Design the rod that links a gripper's crosshead to one finger.

- Pivot distance: 41 mm. Datum: the lower pivot and the line to the upper one.
- Lower pivot: plain bush 5.53 mm outside, 4 mm long, on the crosshead's pin. The fork there is 4.8 mm wide, and its end wall is 5 mm from the pin's axis, with 1.7 mm radii in the corners.
- Upper pivot: plain bush 7.03 mm outside, 4 mm long, between two spacers in a 9.2 mm gap.
- Load: tension, up to 280 N when one finger takes all the thrust.
- Motion: the rod swings through 41°.
- Neighbours: jaws shut, a spring coil of 5 mm radius has its centre 7.8 mm from the line on one side; on that side too, the edge of the drive nut's flange comes to 2.8 mm from the line, 5.3 mm along it from the lower pivot. Jaws open, a hub of 3.75 mm radius has its centre 8.5 mm away on the other.
- 1,000 a year.

Both bushes are 4 mm long, so the rod is 4 mm thick throughout and can be milled from flat bar. Its two holes are reamed in one set-up, which keeps the 41 mm distance alike on both fingers. The material is 7075-T6, anodised.

The spring and the drive nut's flange set the width of the shank. Both come within 2.8 mm of the centre line, so a 4 mm shank passes each with 0.8 mm to spare. The hub on the other side leaves more.

In tension the shank carries 280 / 15.8 = 18 N/mm². The upper eye is 9.6 mm across and leaves 1.3 mm round its bush; the two sides together carry about 28 N/mm². The lower eye is held to 8.4 mm, because it turns 5 mm from the fork's end wall; that leaves 0.8 mm, and 0.27 mm at the rounded corners.

Radii of 3 mm lead from shank to eyes, and the edges have 0.3 mm chamfers.

The part in CadQuery (millimetres):

```python
"""Pull rod."""

import math
import cadquery as cq

LEAD_IN = 0.3  # chamfer at the bores and round the rod's edges
BUSH_OD = 7
SMALL_BUSH_OD = 5.5
ROD_L, ROD_T, ROD_W, ROD_BIG_EYE, ROD_SMALL_EYE, ROD_BLEND = 41, 4, 4, 9.6, 8.4, 3


def rod_outline():
    x = ROD_W / 2
    # where the shank's sides meet the two eyes
    low = math.sqrt((ROD_SMALL_EYE / 2) ** 2 - x**2)
    high = ROD_L - math.sqrt((ROD_BIG_EYE / 2) ** 2 - x**2)
    return (
        cq.Workplane("XZ")
        .moveTo(x, low)
        .lineTo(x, high)
        .threePointArc((0, ROD_L + ROD_BIG_EYE / 2), (-x, high))
        .lineTo(-x, low)
        .threePointArc((0, -ROD_SMALL_EYE / 2), (x, low))
        .close()
    )


rod = rod_outline().extrude(ROD_T / 2, both=True).edges("|Y").fillet(ROD_BLEND)
for z, d in ((0, SMALL_BUSH_OD), (ROD_L, BUSH_OD)):
    rod = rod.cut(cq.Workplane("XZ").center(0, z).circle(d / 2).extrude(ROD_T, both=True))
rod = rod.faces("<Y or >Y").edges().chamfer(LEAD_IN)

result = rod
```
